At the driven end of a linear slide, this part joins the screw's thrust bearings to a base 100 mm wide and 15 mm high. From the screw axis, with up positive, the base's underside is at −35 mm and offers M5 threads at (±40, −28.5), M6 at (±13, −26) and 4 mm dowels at (±20.5, −31); two bearings, 28 mm outside and 8 mm wide each, start 3 mm outward of the base's end, and a cap with a 6 mm deep M35 x 1 skirt must press on their outer rings. A motor bracket, 58 x 57 mm with a 40 mm bore and four M5 screws on a 47.14 mm square, sits centred on the outside, 10 mm from the base's end; thrust is 2,260 N either way, a 17 mm collar turns inside the inner face, and 1,200 a year are made. The inner face also offers four blind M5 threads for accessories, at (±29, 8.5) and (±33, −2.5).

Bearing bore, bracket seat and dowel holes must agree, so I mill them in one set-up from 6061-T6 plate. The boss is then threaded on the lathe.

The plate is 10 mm thick and reaches 29 mm above the axis, just past the bracket's 28.5 mm. Both bearings share one 28 mm bore, which keeps them in line. They rest on a 3 mm lip with a 24 mm opening that clears the collar.

The boss ends 18.5 mm from the inner face and the bearings at 19 mm. The cap therefore meets the rings first, and no shim is needed. The boss's root is a spigot, 39.97 mm across and 2.5 mm high, that centres the bracket.

The base screws are counterbored because the bracket covers the M6 pair. The lower edge stops 0.2 mm above the base's underside, so the slide stands on its base.

CAD program (build123d, mm):

```python
"""Motor plate."""

from math import radians, tan
from build123d import *

TAP_DRILL = {3: 2.5, 4: 3.3, 5: 4.2, 6: 5.0}
CLEARANCE = {3: 3.4, 4: 4.5, 5: 5.5, 6: 6.4}
DRILL_POINT = 140
MOUTH = 0.2  # countersink of a tapped hole, beyond its thread
EDGE = 0.3  # broken edges
LEAD_IN = 0.5  # mouths of bores, ends of spigots and journals
WIDTH = 100
AXIS_Z = 35
CORNERS = ((-1, -1), (1, -1), (1, 1), (-1, 1))
OUTER_CORE = (40, 6.5)  # x, and height above the base's underside, of the M5 pair, tightened to 5.5 N m
INNER_CORE = (13, 9)  # the M6 pair, tightened to 9 N m
CORES = {size: [(side * x, z) for side in (-1, 1)] for size, (x, z) in ((5, OUTER_CORE), (6, INNER_CORE))}
DOWEL_X, DOWEL_Z = 20.5, 4
DOWELS = [(side * DOWEL_X, DOWEL_Z) for side in (-1, 1)]
DOWEL_D = 4
DOWEL_PLAY = 0.02
JOURNAL_D = 12
FIXED_BEARING = (JOURNAL_D, 28, 8, 17.1)  # 7001, a pair back to back
LIP_T, LIP_BORE = 3, 24  # lips of plate and cap
PAIR_PROUD = 0.5  # of the boss, so that the cap always bears on the rings
PAIR_END = LIP_T + 2 * FIXED_BEARING[2]
BOSS_END = PAIR_END - PAIR_PROUD
BOSS_D = 35
BOSS_RELIEF_D = 33.5
THREAD_RELIEF = 1.5
FOOT_BORE, SPIGOT_PLAY, SPIGOT_L = 40, 0.03, 2.5  # the root of the boss centres the bracket
SPIGOT_D = FOOT_BORE - SPIGOT_PLAY
MOTOR_PLATE_H, MOTOR_PLATE_T = 64, 10
PLATE_TOP_R, PLATE_FOOT_R = 3, 1
PLATE_RELIEF = 0.2  # the slide stands on its base, not on the plates
PLATE_CBORES = {5: (9.5, 5.5), 6: (10.5, 6.5)}  # diameter and depth, by the screw's size
PLATE_HOLES = {size: [(x, z - AXIS_Z) for x, z in cores] for size, cores in CORES.items()}
PLATE_DOWELS = [(x, z - AXIS_Z) for x, z in DOWELS]
ACCESSORY_PAIR = ((29, 8.5), (33, -2.5))  # M5 in the inner face, out and up from the screw's axis
ACCESSORY_HOLES = [(side * x, up) for side in (-1, 1) for x, up in ACCESSORY_PAIR]
PLATE_BLIND_THREAD, PLATE_BLIND_DRILL = 5.5, 7.5  # depths of the accessory holes
NEMA_SQUARE = 47.14
NEMA_HOLES = [(a * NEMA_SQUARE / 2, b * NEMA_SQUARE / 2) for a, b in CORNERS]


def point_length(d):
    """Length of a drill's cone."""
    return d / 2 / tan(radians(DRILL_POINT / 2))


def tapped_hole(size, thread, drilled=None):
    """The room of a tapped hole below z = 0: countersink, thread and, if it is blind, the drill's run-out."""
    r, core = size / 2, TAP_DRILL[size] / 2
    floor = [(core, -thread), (core, -drilled), (0, -drilled - point_length(2 * core))] if drilled else [(0, -thread)]
    with BuildPart() as hole:
        with BuildSketch(Plane.XZ):
            Polygon((0, 0), (r + MOUTH, 0), (r, -MOUTH), (r, -thread), *floor, align=None)
        revolve(axis=Axis.Z)
    return hole.part


def stepped_bore(*steps, lead_in=LEAD_IN):
    """The room of a bore below z = 0, from steps (diameter, depth), each with its lead-in."""
    points, top = [(0, 0)], 0
    for d, depth in steps:
        points += [(d / 2 + lead_in, -top), (d / 2, -top - lead_in), (d / 2, -depth)]
        top = depth
    with BuildPart() as bore:
        with BuildSketch(Plane.XZ):
            Polygon(*points, (0, -top), align=None)
        revolve(axis=Axis.Z)
    return bore.part


def plate_blank(height, thickness):
    """The plate with its holes for base screws and dowels: the origin is on the screw's axis in the inner face, y is up and z points outward."""
    with BuildPart() as plate:
        with BuildSketch() as outline:
            with Locations((0, (height + PLATE_RELIEF) / 2 - AXIS_Z)):
                Rectangle(WIDTH, height - PLATE_RELIEF)
            fillet(outline.vertices().group_by(Axis.Y)[-1], PLATE_TOP_R)
            fillet(outline.vertices().group_by(Axis.Y)[0], PLATE_FOOT_R)
        extrude(amount=thickness)
        chamfer(plate.edges().group_by(Axis.Z)[0] + plate.edges().group_by(Axis.Z)[-1], EDGE)
        for size, (d, depth) in PLATE_CBORES.items():
            with Locations(*[(x, y, thickness) for x, y in PLATE_HOLES[size]]):
                CounterBoreHole(CLEARANCE[size] / 2, d / 2, depth)
        with Locations(*[Location((x, y, 0), (180, 0, 0)) for x, y in PLATE_DOWELS]):
            add(stepped_bore((DOWEL_D + DOWEL_PLAY, thickness), lead_in=EDGE), mode=Mode.SUBTRACT)
    return plate.part


spigot, relief, boss, step = SPIGOT_D / 2, BOSS_RELIEF_D / 2, BOSS_D / 2, MOTOR_PLATE_T + SPIGOT_L
with BuildPart() as plate:
    add(plate_blank(MOTOR_PLATE_H, MOTOR_PLATE_T))
    with BuildSketch(Plane.XZ):
        Polygon((0, MOTOR_PLATE_T), (spigot, MOTOR_PLATE_T), (spigot, step - EDGE), (spigot - EDGE, step), (relief, step), (relief, step + THREAD_RELIEF),
                (boss, step + THREAD_RELIEF), (boss, BOSS_END - LEAD_IN), (boss - LEAD_IN, BOSS_END), (0, BOSS_END), align=None)
    revolve(axis=Axis.Z)
    with Locations((0, 0, BOSS_END)):
        add(stepped_bore((FIXED_BEARING[1], BOSS_END - LIP_T)), mode=Mode.SUBTRACT)
    with Locations((0, 0, MOTOR_PLATE_T)), Locations(*NEMA_HOLES):
        add(tapped_hole(5, MOTOR_PLATE_T), mode=Mode.SUBTRACT)
    with Locations(Rotation(180, 0, 0)):
        add(stepped_bore((LIP_BORE, LIP_T), lead_in=EDGE), mode=Mode.SUBTRACT)
    with Locations(*[Location((x, y, 0), (180, 0, 0)) for x, y in ACCESSORY_HOLES]):
        add(tapped_hole(5, PLATE_BLIND_THREAD, PLATE_BLIND_DRILL), mode=Mode.SUBTRACT)

result = plate.part
```
